We need 680,000 of these sheets a year, 340 to a motor. Stacked 170 mm long, they carry the flux and the winding of an eight-pole servo motor that runs at up to 2000 rpm.

The stack is shrunk into an aluminium housing with a 195.0 mm bore, put on at 180 °C. It must still hold 175 Nm when everything is at 100 °C. The rotor inside measures 120 mm over its band and needs 1 mm of running gap. Its magnets give about 0.8 T in the gap and 5.2 mWb a pole.

The winding has 36 coils in two layers, so each slot takes two coil sides: up to 88 strands of 1.0 mm copper, with 0.25 mm paper round them. Wires enter from the bore. The sheets must line up in the stack, and the tool that lowers the core needs something to key into.

The flux alternates at up to 133 Hz, so I use 0.5 mm electrical steel, stamped in a progressive die. The outside is 195.3 mm. Of that 0.3 mm interference, about 0.12 mm survives at 100 °C.

Two coil sides per slot and 36 coils make 36 slots. The teeth keep an even width of 5.8 mm, so the flux density stays level along them: 0.8 x 10.65 / 5.8 = 1.5 T. The yoke behind the slots is 12.6 mm deep and carries half a pole's flux at about 1.2 T.

Each slot then has about 150 mm², and 88 strands fill 69 mm² of it, which leaves room for paper and for drawing the coils in. The 3 mm mouth passes the strands a few at a time.

A notch 8 x 3 mm lines the sheets up and takes the tool's key. It lies over a tooth, where it narrows the yoke least.

CAD program (build123d, mm):

```python
"""Stator lamination."""

import math
from build123d import *

sheet_t = 0.5
stator_d, stator_bore, notch_w, notch_h = 195, 122, 8, 3  # the notch lines the sheets up, and takes the key of the tool that lowers the core into the housing
shrink_fit = 0.3  # the housing goes on at 180 deg C; 0.12 is left at 100 deg C, which holds 3000 Nm, and it lets go only at 155 deg C
slots, tooth_w, slot_r, slot_mouth, tip_h, slot_corner = 36, 5.8, (63.5, 85), 3, 1.2, 2.5


def outline(points, plane=Plane.XY):
    """A sketch through the points; a third number rounds that corner."""
    with BuildSketch() as sketch:
        Polygon(*(p[:2] for p in points), align=None)
        for x, y, radius in (p for p in points if len(p) > 2):
            fillet(sketch.vertices().sort_by_distance((x, y, 0))[0], radius)
    return plane * sketch.sketch


first_slot, notch_floor = 180 / slots, stator_d / 2 - notch_h  # a tooth lies under the notch
notch = [(-notch_w / 2, notch_floor, 0.5), (notch_w / 2, notch_floor, 0.5), (notch_w / 2, stator_d / 2 + 1), (-notch_w / 2, stator_d / 2 + 1)]


def slot_side(r, inset=0):
    """Half the slot's width at r, between teeth of even width."""
    angle = math.pi / slots
    return r * math.tan(angle) - (tooth_w / 2 + inset) / math.cos(angle)


def slot_body(inset):
    inner, outer = slot_r[0] + inset, slot_r[1] - inset
    return [(inner, -slot_side(inner, inset)), (outer, -slot_side(outer, inset), slot_corner - inset), (outer, slot_side(outer, inset), slot_corner - inset), (inner, slot_side(inner, inset))]


def slot_outline():
    mouth = [(stator_bore / 2 + tip_h, slot_mouth / 2), (stator_bore / 2 - 1, slot_mouth / 2)]
    return [*slot_body(0), *mouth, *((x, -y) for x, y in mouth[::-1])]


with BuildPart() as sheet:
    with BuildSketch():
        Circle((stator_d + shrink_fit) / 2)
        Circle(stator_bore / 2, mode=Mode.SUBTRACT)
        add(outline(notch), mode=Mode.SUBTRACT)
        with PolarLocations(0, slots, first_slot):
            add(outline(slot_outline()), mode=Mode.SUBTRACT)
    extrude(amount=sheet_t)

result = sheet.part
```
